In a heated spinning chamber, this part covers the metal deck against drips of ethanol, acetone and DMF, inside a frame opening of 620 x 520 mm, from 20 to 50 °C. From the opening's centre, x right and y rearward, it must let through twelve sleeves, 8 mm in diameter and 4 mm high, which carry the machine's units level with its top: x -256 and -144 at y -125 and 70, x -56 and 12 at y -170 and 70, x 149 and 247 at y -110 and 35. It also clears six 7.6 mm screw heads (x 180 and 216 at y -140, -80 and 75), M4 screws at (129, 100), (129, -23) and (103, -23), and an M20 bush at (250, 185) whose 30 mm flange covers the edge; we need 50 a year.

Polypropylene stands up to all three solvents and is cheap enough to replace when stained. The sleeves set the thickness at 4 mm, so they carry the units and the sheet isn't crushed. A flat sheet with round holes is one laser job.

Heat decides the clearances. Polypropylene grows by about 0.15 mm per metre and kelvin, so over 30 K each half of the 616 mm length grows 1.4 mm; I leave 2 mm to the frame all round.

The farthest sleeve lies 285 mm from the centre and sees 1.3 mm of movement. Its hole is 11 mm, which gives 1.5 mm all round, and the screw heads get the same hole. The clip screws lie nearer the middle and need only 6.5 mm. The bush's hole is 24 mm and stays hidden under the 30 mm flange.

The part in build123d (millimetres):

```python
"""Deck liner."""

from build123d import *

CUT = Mode.SUBTRACT


def grid(xs, ys):
    return [(x, y) for x in xs for y in ys]


def both(size):
    return (-size, size)


WIDTH = 700
DEPTH = 600
BAR = 40
LONG_L, SIDE_L = WIDTH - 2 * BAR, DEPTH - 2 * BAR
LINER_T = 4
LINER_GAP = 2
BUSH_AT = (250, 185)
BUSH_THREAD = 20
ROLLER_X = -200
ROLLER_BASE_W = 132
ROLLER_DECK_SCREWS = grid(both(ROLLER_BASE_W / 2 - 10), (-125, 70))
SLIDE_X = -22
FRONT_BLOCK_Y = -224
FRONT_BLOCK_L = 24
REAR_BLOCK_Y = 145
REAR_BLOCK_L = 54
SLIDE_ENDS = (FRONT_BLOCK_Y + FRONT_BLOCK_L / 2, REAR_BLOCK_Y - REAR_BLOCK_L / 2)
BUFFER_L = 6
CARRIAGE_L = 40
SLIDE_DECK_SCREWS = grid(both(34), (-170, 70))
ARM_Y = -58
SWING_RANGE = (SLIDE_ENDS[0] + BUFFER_L + CARRIAGE_L / 2 - ARM_Y, SLIDE_ENDS[1] - BUFFER_L - CARRIAGE_L / 2 - ARM_Y)
LEAD_CLIP_SCREW = 9
MOVING_CLIP = (64, 24)
LEAD_RUN_X = 120
LEAD_RUN_Y = 100
LEAD_TURN = 13
ANCHOR = (LEAD_RUN_X - 2 * LEAD_TURN, ARM_Y + sum(SWING_RANGE) / 2 + MOVING_CLIP[1])
DECK_CLIPS = [(LEAD_RUN_X, LEAD_RUN_Y), (LEAD_RUN_X, ANCHOR[1]), ANCHOR]
DECK_CLIP_SCREWS = [(x + LEAD_CLIP_SCREW, y) for x, y in DECK_CLIPS]
PUMP_X = 198
PUMP_BASE_W = 114
PUMP_T = 10
PUMP_PLATES = {"front": -145, "middle": -85, "rear": 70}
PUMP_FOOT_X = 18
PUMP_DECK_SCREWS = grid(both(PUMP_BASE_W / 2 - 8), (-110, 35))
PUMP_BASE_SCREWS = grid(both(PUMP_FOOT_X), [y + PUMP_T / 2 for y in PUMP_PLATES.values()])
UNIT_SCREWS = [(centre + x, y) for centre, screws in ((ROLLER_X, ROLLER_DECK_SCREWS), (SLIDE_X, SLIDE_DECK_SCREWS), (PUMP_X, PUMP_DECK_SCREWS)) for x, y in screws]


def circles(d, points):
    """Holes in the sketch that is being drawn."""
    with Locations(*points):
        Circle(d / 2, mode=CUT)


with BuildPart() as liner:
    with BuildSketch():
        RectangleRounded(LONG_L - 2 * LINER_GAP, SIDE_L - 2 * LINER_GAP, 3)
        circles(BUSH_THREAD + 4, [BUSH_AT])
        circles(11, UNIT_SCREWS + [(PUMP_X + x, y) for x, y in PUMP_BASE_SCREWS])  # sleeves and screw heads, with room for the liner to grow
        circles(6.5, DECK_CLIP_SCREWS)
    extrude(amount=LINER_T)

result = liner.part
```
